Needed: a carrier for the lower edge of a robot's plastic body, which also aims two floor sensors.

Datum: the axis of the robot's column, at the height of the body's hem; y to the back.

- The column is four 25 mm steel tubes at (±85, ±60).
- The body's inner flanks lie about 227 from the middle, and its front and back about 275. M4 screws pass the flanks at y ±24, 19 up.
- Two floor sensors sit at (±164, -233), 20 up. They look 45° down and 15° outward; their screw holes are 37 apart.
- A laser scanner below reaches to 1 under the hem.
- Column screws at (±112, ±60) have 13 mm heads that end 7 up, and need a key from above.
- Leads pass between the tubes.
- A visitor may press a flank with 80 N.
- 100 a year, indoors.

One sheet can do both jobs if its edges are bent into seats. I use 1.5 mm DC01 steel, laser cut, bent and welded to the tubes, then powder coated.

The sheet lies 6 mm above the hem, clear of the scanner. Its opening of 195.2 x 145.2 mm slips over the four tubes with 0.1 mm a side and leaves the middle free for leads. Four tabs, 18 mm wide, turn up against the flanks. Sheet this thin holds no useful M4 thread, so each tab has a 5.4 mm seat for a pressed-in nut. Two tabs share a push of 80 N: 40 N x 12.25 mm / 6.75 mm³ is 73 MPa.

Two front tabs, 50 mm wide, are bent to 45° and toed out by 15°, so the sensors need no adjusting. The column's screw heads reach into the sheet's plane, so a 24 mm square window clears each and lets the key in. Larger windows at the back and sides remove weight.

The model, in FreeCAD:

```python
"""Skirt hoop."""

import math

import FreeCAD as App
import Part
from FreeCAD import Vector

BODY_TOP_Z = 1190
BODY_WALL = 2.8
BODY_DRAFT = 3
ROOF_DRAFT = 1.5  # the top of the chest falls away from the seam
ROOF_BLEND = 90
BODY_ROWS = [(240, 231, 281, 281, 42), (280, 231, 281, 281, 42), (304, 231, 276, 281, 42), (330, 224, 214, 274, 48),
             (366, 212, 200, 204, 56), (440, 209, 196, 168, 58), (600, 205, 191, 158, 58), (790, 197, 188, 154, 58),
             (900, 191, 162, 147, 58), (1030, 182, 130, 135, 56), (1120, 175, 114, 126, 54), (1166, 171, 98, 116, 48),
             (1190, 153, 62, 94, 36), (1190, 132, 40, 66, 24)]
BODY_SCREW_Y = 24  # from the seam
THIN = 1.5  # steel sheet
DROP_SENSOR_PITCH = 37
FLOOR_TAB = (160, -219, 15, 45)  # its bend on the skirt hoop: x, y; toe-out, dip
FLOOR_TAB_SIZE = (50, 28, 20)  # width, length, place of the sensor
POSTS = [(x, y) for x in (-112, 112) for y in (-60, 60)]
TUBE = 25
PILOTS = {2.9: 2.3, 3.5: 2.8}  # holes for tapping screws
TUBE_X, TUBE_Y = 85, 60
HOOPS = {"Skirt": (272, 206, -262, 262, 45), "Hip": (455, 186, -183, 152, 55), "Chest": (850, 172, -160, 136, 55)}
HOOP_SCREW_RISE = 13

X, Y, Z = Vector(1, 0, 0), Vector(0, 1, 0), Vector(0, 0, 1)


def sin(degrees):
    return math.sin(math.radians(degrees))


def cos(degrees):
    return math.cos(math.radians(degrees))


def tan(degrees):
    return math.tan(math.radians(degrees))


def polar(radius, degrees):
    return radius * cos(degrees), radius * sin(degrees)


def spline(rows, t):
    """The row at t (0 to 1) on the cubic B-spline that the rows control."""
    n = len(rows) - 3
    k = min(max(int(t * n), 0), n - 1)
    knots = [0, 0, 0, *range(n + 1), n, n, n]
    d = list(rows[k:k + 4])
    for level in (1, 2, 3):
        for j in range(3, level - 1, -1):
            a = (t * n - knots[j + k]) / (knots[j + k + 4 - level] - knots[j + k])
            d[j] = [(1 - a) * p + a * q for p, q in zip(d[j - 1], d[j])]
    return d[3]


def on_skin(point, u, t, inset=0.0):
    """The place on a skin, or inset under it, and the outward normal there."""
    step = 1e-4
    normal = (point(u + step, t) - point(u - step, t)).cross(point(u, t + step) - point(u, t - step))
    normal.normalize()
    return point(u, t) - normal * inset, normal


def body_point(side):
    """The skin of the body's front (side -1) or back (side 1), which runs a little past the seam."""
    def point(u, t):
        z, wide, front, back, corner = spline(BODY_ROWS, t)
        depth, crown, lean = front if side < 0 else back, 0.3 * corner, tan(BODY_DRAFT)
        flank = depth - crown
        half = [(wide - lean * y, y) for y in (-12, (flank - corner) / 2, flank - 0.8 * corner, flank)]
        half += [(wide - lean * flank - corner, depth - crown / 2), (wide / 4, depth)]
        x, y = spline(half + [(-x, y) for x, y in half[::-1]], u)
        return Vector(side * x, side * y, z - y * tan(ROOF_DRAFT) * max(1 - (BODY_TOP_Z - z) / ROOF_BLEND, 0) ** 2)
    return point


def body_spot(side, z, y, inset=0.0):
    """A placement that touches the body at height z, at y on its flank toward side * x."""
    point, u, t = body_point(side), 0.03, 0.5
    for _ in range(12):
        t -= max(-0.1, min(0.1, (point(u, t).z - z) * 1e-4 / (point(u, t + 1e-4).z - point(u, t).z)))
        u -= (point(u, t).y - y) * 1e-4 / (point(u + 1e-4, t).y - point(u, t).y)
    origin, normal = on_skin(point, u, t, inset)
    across = Z.cross(normal)
    return App.Placement(origin, App.Rotation(across, normal.cross(across), normal, "ZXY"))


def bent(points, t, r, wide, place):
    """A sheet t thick and wide across, along a middle line that bends once to the left, with an inside radius r."""
    start, bend, end = [Vector(x, y, 0) for x, y in points]
    ways = [(bend - start).normalize(), (end - bend).normalize()]
    a, b = [Vector(-w.y, w.x, 0) for w in ways]
    centre = bend + (a + b) * ((r + t / 2) / (1 + a.dot(b)))
    middle = (a + b).normalize()
    inner, outer = [[centre - v * radius for v in (a, middle, b)] for radius in (r, r + t)]
    start_in, start_out = start + a * (t / 2), start - a * (t / 2)
    end_in, end_out = end + b * (t / 2), end - b * (t / 2)
    curves = [
        Part.LineSegment(start_in, inner[0]),
        Part.Arc(*inner),
        Part.LineSegment(inner[2], end_in),
        Part.LineSegment(end_in, end_out),
        Part.LineSegment(end_out, outer[2]),
        Part.Arc(*outer),
        Part.LineSegment(outer[0], start_out),
        Part.LineSegment(start_out, start_in),
    ]
    section = Part.Face(Part.Wire([c.toShape() for c in curves]))
    section.translate(Vector(0, 0, -wide / 2))
    return section.extrude(Vector(0, 0, wide)).transformed(place.toMatrix())


TAB_GAP = 0.05


def tab(spot, t, r, flat, tip, wide):
    """A tab of a plate t thick that lies on z = 0: it runs outward for flat, and is bent to pass through a spot and end tip above it."""
    up, normal = spot.Rotation.multVec(Y), spot.Rotation.multVec(Z)
    knee = spot.Base - up * ((spot.Base.z - t / 2) / up.z)
    out = Vector(normal.x, normal.y, 0)
    across = App.Placement(knee, App.Rotation(out, Z, out.cross(Z), "YXZ"))
    end = across.inverse().multVec(spot.Base + up * tip)
    return bent([(-flat, 0), (0, 0), (end.x, end.y)], t, r, wide, across)


CLINCH_HOLE = 5.4


def rounded_plate(x, y, w, h, r):
    """A sheet w by h with its middle at x, y and round corners."""
    plate = Part.makeBox(w, h, THIN, Vector(x - w / 2, y - h / 2, 0))
    return plate.makeFillet(r, [e for e in plate.Edges if e.BoundBox.ZLength > THIN / 2])


def hoop(name, windows):
    """A plate round the column, with four tabs that lie on the body's flanks."""
    z, wide, front, back, corner = HOOPS[name]
    plate = rounded_plate(0, (front + back) / 2, 2 * wide, back - front, corner)
    plate = plate.cut(rounded_plate(0, 0, 2 * TUBE_X + TUBE + 0.2, 2 * TUBE_Y + TUBE + 0.2, 3))
    for x, y, w, h in windows:
        plate = plate.cut(rounded_plate(x, y, w, h, 8))
    for side in (-1, 1):
        spot = body_spot(side, z + HOOP_SCREW_RISE, side * BODY_SCREW_Y, BODY_WALL + TAB_GAP + THIN / 2)
        spot.Base = spot.Base - Vector(0, 0, z)
        hole = Part.makeCylinder(CLINCH_HOLE / 2, 2 * THIN, Vector(0, 0, -THIN))
        piece = tab(spot, THIN, THIN, 30, 8, 18).cut(hole.transformed(spot.toMatrix()))
        plate = plate.fuse(piece).fuse(piece.mirror(Vector(0, 0, 0), X))
    return plate.removeSplitter()


def floor_tab(side):
    """The frame at the bend of a floor sensor's tab, in the middle of the sheet: y runs out along the beam, in plan."""
    x, y, toe, _ = FLOOR_TAB
    return App.Placement(Vector(side * x, y, THIN / 2), App.Rotation(Z, 180 + side * toe))


FLOOR_SEAT = (App.Placement(Vector(0, 0, 0), App.Rotation(X, 90 - FLOOR_TAB[3]))
              * App.Placement(Vector(0, FLOOR_TAB_SIZE[2], -THIN / 2), App.Rotation(X, 180)))  # under the tab, in that frame


def make_skirt_hoop():
    """Its front is the ceiling of the scanner slot; the small windows pass the key to the column's screws.
    Its origin is on the column's axis at the sheet's underside, 6 above the body's hem."""
    (wide, long, _), root = FLOOR_TAB_SIZE, 5
    upright = App.Placement(Vector(0, 0, 0), App.Rotation(Y, Z, X, "ZXY"))
    plate = hoop("Skirt", [(0, 165, 300, 140), (-165, 0, 50, 150), (165, 0, 50, 150), *((x + math.copysign(3, x), y, 24, 24) for x, y in POSTS)])
    for side in (1, -1):
        frame = floor_tab(side)
        notch = Part.makeBox(wide + 4, 80, 2 * THIN, Vector(-(wide + 4) / 2, -root, -THIN))
        plate = plate.cut(notch.transformed(frame.toMatrix()))
        plate = plate.fuse(bent([(-root, 0), (0, 0), polar(long, 90 - FLOOR_TAB[3])], THIN, THIN, wide, frame * upright))
        for x in (-DROP_SENSOR_PITCH / 2, DROP_SENSOR_PITCH / 2):
            pilot = Part.makeCylinder(PILOTS[2.9] / 2, 3 * THIN, Vector(x, 0, -2 * THIN))
            plate = plate.cut(pilot.transformed((frame * FLOOR_SEAT).toMatrix()))
    return plate.removeSplitter()


result = make_skirt_hoop()
Part.show(result)
```
